- Fastens one side of a 12 g sensor under a beam, from above; an ordinary pin holds the other side.
- Datum: the beam's upper face, z = 0, with z counted downward.
- The beam has a 4.8 hole through its 7.8 thickness, with 6.2 x 0.8 counterbores at both ends. The sensor's back starts at z = 8. Its hole is 6.2 to z = 8.8 and 4.8 to z = 15.0, then opens to 5.4.
- Above the beam, a neighbouring block begins 4.3 mm from the hole's axis.
- It goes in last and should come out again with fingers, or with a cross axle (4.75 over arms 1.88 thick) as a handle.
- A tug on the sensor's cable puts 5 N on it.
- Yearly need: 200,000.

The pin has to snap twice, in beam and in sensor, and do so many times, so it is acetal.

Its shank is 4.88 across and reaches 15.85 mm down. One pair of lips opens under the beam, the other behind the sensor's hole. A single slit can't serve both. The tip has an open one, 1 by 4.5; square to it, a closed one of 2.2 by 13.5 lets the middle pair give. I estimate that the tip holds 13 N, against the 5 N tug.

Above the beam stands a round head, 7.4 across and 7.8 high, which clears the neighbouring block by 0.6. It stops the pin at its depth, and its waist gives fingers a hold. A blind cross hole, 6.8 deep, grips an axle's arms by up to 0.08 for a stronger pull. Between it and the shank's bore, 1.8 mm stays solid.

The model, in FreeCAD:

```python
"""Stop pin. Two modules of pin above the collar, and below it a bush with a blind cross hole.
Drawn upside down: in use +Z points down into the beam, and z = 0 lies 0.1 above the beam's upper face."""

import math
import FreeCAD as App
import Part
from FreeCAD import Vector

M = 8                      # module
BEAM_W, BEAM_H = 7.4, 7.8  # section of a beam: across, and along its holes
HOLE = 4.8                 # pin hole, at its waist
RECESS_DEEP = 0.8
PIN, PIN_BORE, PIN_LONG = 4.88, 3, 7.85      # a friction pin is 0.08 tight in its hole
COLLAR, COLLAR_H = 6, 0.8
LIP, LIP_ARC, LIP_RAMP = 5.2, 60, 30         # a lip's back rises at 30 degrees; in an ordinary pin of one module, slit 6.5 deep, each half gives 0.23, at 1.9 % strain, and it pulls out at about 20 N
SLIT_W, SLIT_LONG = 1, 6.5
TIP_SLIT, PIN_WINDOW = 4.5, (13.5, 2.2)      # a long pin has a short slit for the lips at its tip, and crosswise a closed one (long, wide) for those in its middle
CROSS_ARM = 1.8                              # the cross hole grips the arms by 0.08
DRAFT = 0.6
TAN_DRAFT = math.tan(math.radians(DRAFT))
ORIGIN, Z_AXIS = Vector(0, 0, 0), Vector(0, 0, 1)


def turned(points, arc=360):
    """A solid of revolution about Z from (radius, z) corners."""
    corners = [Vector(r, 0, z) for r, z in points]
    face = Part.Face(Part.makePolygon(corners + corners[:1]))
    return face.revolve(ORIGIN, Z_AXIS, arc)


def cone(d, start, end, draft=DRAFT):
    """A drafted round along Z, d across at start and narrower toward end."""
    r = d / 2 - abs(end - start) * math.tan(math.radians(draft))
    return turned([(0, start), (d / 2, start), (r, end), (0, end)])


def slot(length, width, z):
    """A round-ended slot through the pin along Y, its length along Z and its middle at height z."""
    r, y = width / 2, -M / 2
    low, high = z - length / 2 + r, z + length / 2 - r
    a, b = Vector(r, y, low), Vector(r, y, high)
    c, d = Vector(-r, y, high), Vector(-r, y, low)
    wire = Part.Wire([
        Part.makeLine(a, b),
        Part.Arc(b, Vector(0, y, high + r), c).toShape(),
        Part.makeLine(c, d),
        Part.Arc(d, Vector(0, y, low - r), a).toShape(),
    ])
    return Part.Face(wire).extrude(Vector(0, M, 0))


def cross(over, arm, z):
    """The outline of a cross with rounded arm ends, at height z."""
    r, h = over / 2, arm / 2
    x = math.sqrt(r**2 - h**2)
    edges = []
    for c, s in [(1, 0), (0, 1), (-1, 0), (0, -1)]:
        p = [Vector(c * u - s * v, s * u + c * v, z)
             for u, v in [(x, -h), (r, 0), (x, h), (h, h), (h, x)]]
        edges += [Part.Arc(p[0], p[1], p[2]).toShape(), Part.makeLine(p[2], p[3]), Part.makeLine(p[3], p[4])]
    return Part.Wire(edges)


def axle_hole(length=M):
    """The lower half of the kit's cross hole along Z, from its waist at z = 0."""
    flare = length * TAN_DRAFT
    return Part.makeLoft([cross(HOLE, CROSS_ARM, 0), cross(HOLE + flare, CROSS_ARM + flare, -length / 2)], True, True)


def pin_end(modules=1):
    """One end of a friction pin, from its collar at z = 0: hollow, slit, with two lips behind each module, ramped both ways."""
    more = (modules - 1) * M
    tip, foot, nose = more + PIN_LONG, M / 2 + BEAM_H / 2 - RECESS_DEEP - PIN_LONG, HOLE / 2 - 0.1
    crest = foot + (LIP - PIN) / 2 / math.tan(math.radians(LIP_RAMP))
    end = turned([(0, 0), (COLLAR / 2, 0), (COLLAR / 2, COLLAR_H), (PIN / 2, COLLAR_H), (PIN / 2, tip - 0.2), (nose, tip), (0, tip)])
    lip = turned([(2, foot), (PIN / 2, foot), (LIP / 2, crest), (LIP / 2, crest + 0.1), (PIN / 2 - 0.1, -0.1), (2, -0.1)], LIP_ARC)
    lips = []
    for k in range(modules):
        for side in (0, 180):
            placed = lip.rotated(ORIGIN, Z_AXIS, 90 * k + side - LIP_ARC / 2)
            lips.append(placed.translated(Vector(0, 0, tip - k * M)))
    end = end.multiFuse(lips).removeSplitter()
    end = end.cut(slot(2 * (TIP_SLIT if more else SLIT_LONG), SLIT_W, tip))
    if more:
        end = end.cut(slot(*PIN_WINDOW, PIN_LONG).rotated(ORIGIN, Z_AXIS, 90))
    return end.cut(cone(PIN_BORE, tip, COLLAR_H))


def spool():
    """A waisted round with two flanges, along Z."""
    r, waist, end, flange = BEAM_W / 2, 3.4, BEAM_H / 2, 1.3
    return turned([(0, -end), (r, -end), (r, flange - end), (waist, flange - end + 0.2), (waist, end - flange - 0.2), (r, end - flange), (r, end), (0, end)])


part = pin_end(2)
part = part.fuse(spool().translated(Vector(0, 0, -BEAM_H / 2))).removeSplitter()
part = part.cut(axle_hole(2 * M).translated(Vector(0, 0, -1)))

result = part
Part.show(result)
```
